Design the two-legged body of a 47 g desk robot whose centre of mass lies 35 mm above the desk, and which must stand on a 5 degree slope. The head's flat floor lies 21.5 mm up and is glued on; from it hang two lugs at x = ±8 mm, each 2.4 mm thick, 11 mm long from front to rear about the middle, and 5 mm deep, with the front end cut back at 45 degrees. Inside goes a sounder, 9 mm across and 5.5 mm long, with a 2 mm port at the front and two 0.6 mm pins, 4 mm apart and 3 mm long, at the rear; a foam pad under the head, 3 mm wide and centred 4 mm forward of the middle, presses on it, and its soldered leads rise near the middle. The yearly need is 150, for use indoors.

A 5 degree slope shifts the weight by 35 x tan 5° = 3.1 mm, so the soles must reach further than that each way. The body is 15.5 mm deep with R4 edges, which leaves soles 7.5 mm long, or 3.75 mm each way. The legs are two R6.1 half rounds with a 0.6 mm notch between them.

I print it in PETG, upside down on its glue face. The legs then narrow as they rise, and the round-bottomed cradle closes as an arch, so nothing needs support.

The sounder drops in from above, before the head goes on. Its cradle is 9.5 mm wide, behind a 1.2 mm chest wall with a 3 mm sound hole. A seat under each pin keeps the pins level and apart, with deeper room behind for solder.

The lug slots have 0.25 mm a side for glue, and follow the sloped front, so the head fits one way only.

The model, in build123d:

```python
"""Body."""

from build123d import *

BODY_W, BODY_H, BODY_D = 25, 21.5, 15.5
BODY_EDGE = 4
LEG_GAP = 0.6  # the notch ends in a round that the nozzle can follow
LEG_R = (BODY_W - LEG_GAP) / 4
CHEST_D, CHEST_Z = 3, 15.5
CHEST_WALL = 1.2
LUG_X, LUG_W, LUG_L, LUG_H = 8, 2.4, 11, 5  # two lugs under the head set the body square and load its glue in shear
FIT = 0.25  # a side, where pieces push into a print
LEAD_IN = 0.3
SOUNDER_D = 9
SOUNDER_L = 5.5
SOUNDER_PIN_PITCH = 4
SOUNDER_Y = CHEST_WALL - BODY_D / 2
PIN_SEAT_L, PIN_SEAT_DROP, PIN_ROOM_W, PIN_ROOM_L = 1.6, 0.3, 2.6, 2.2
STAND = (Align.CENTER, Align.CENTER, Align.MIN)


def across(y):
    """The plane parallel to the face at y: sketch in x and z; extrusions run forward."""
    return Plane.XZ.offset(-y)


def side_profile(x, corners):
    """A polygon of (y, z) corners in the plane at x."""
    with BuildSketch(Plane.YZ.offset(x)) as profile:
        with BuildLine():
            Polyline(*corners, close=True)
        make_face()
    return profile.sketch


def lug_corners(top, play):
    """Square at the rear and sloped at the front: it prints without support and fits one way only."""
    front, rear, low = -LUG_L / 2 - play, LUG_L / 2 + play, top - LUG_H - play
    return [(front, top), (rear, top), (rear, low), (front + LUG_H, low)]


def trough(x, y, length, width, low):
    """A round-bottomed slot in the body, open at the top, from y rearward."""
    with BuildPart() as slot:
        with BuildSketch(across(y)), Locations((x, low + width / 2)):
            Circle(width / 2)
            Rectangle(width, BODY_H, align=(Align.CENTER, Align.MIN))
        extrude(amount=-length)
    return slot.part


with BuildPart() as body:
    with BuildSketch(Plane.XZ):
        with BuildLine():
            Polyline((-BODY_W / 2, LEG_R), (-BODY_W / 2, BODY_H), (BODY_W / 2, BODY_H), (BODY_W / 2, LEG_R))
            ThreePointArc((BODY_W / 2, LEG_R), (BODY_W / 2 - LEG_R, 0), (LEG_GAP / 2, LEG_R))
            ThreePointArc((LEG_GAP / 2, LEG_R), (0, LEG_R + LEG_GAP / 2), (-LEG_GAP / 2, LEG_R))
            ThreePointArc((-LEG_GAP / 2, LEG_R), (LEG_R - BODY_W / 2, 0), (-BODY_W / 2, LEG_R))
        make_face()
    extrude(amount=BODY_D / 2, both=True)
    fillet([e for e in body.faces().filter_by(Axis.Y).edges() if e.center().Z < BODY_H - 1], BODY_EDGE)

    # The sounder drops into a cradle from above, before the head goes on; a seat under each pin keeps them level and apart, with room behind it for the solder
    add(trough(0, SOUNDER_Y, SOUNDER_L + FIT, SOUNDER_D + 2 * FIT, CHEST_Z - SOUNDER_D / 2), mode=Mode.SUBTRACT)
    for x in (-SOUNDER_PIN_PITCH / 2, SOUNDER_PIN_PITCH / 2):
        add(trough(x, SOUNDER_Y + SOUNDER_L, PIN_SEAT_L, PIN_ROOM_W, CHEST_Z - PIN_SEAT_DROP), mode=Mode.SUBTRACT)
        add(trough(x, SOUNDER_Y + SOUNDER_L + PIN_SEAT_L, PIN_ROOM_L, PIN_ROOM_W, CHEST_Z - PIN_ROOM_W / 2), mode=Mode.SUBTRACT)
    with Locations(across(SOUNDER_Y)), Locations((0, CHEST_Z)):
        Cylinder(CHEST_D / 2, CHEST_WALL, align=STAND, mode=Mode.SUBTRACT)
    for side in (-1, 1):
        extrude(side_profile(side * LUG_X, lug_corners(BODY_H, FIT)), amount=LUG_W / 2 + FIT, both=True, mode=Mode.SUBTRACT)
    chamfer([e for mouth in body.faces().sort_by(Axis.Z)[-1].inner_wires() for e in mouth.edges()], LEAD_IN)

result = body.part
```
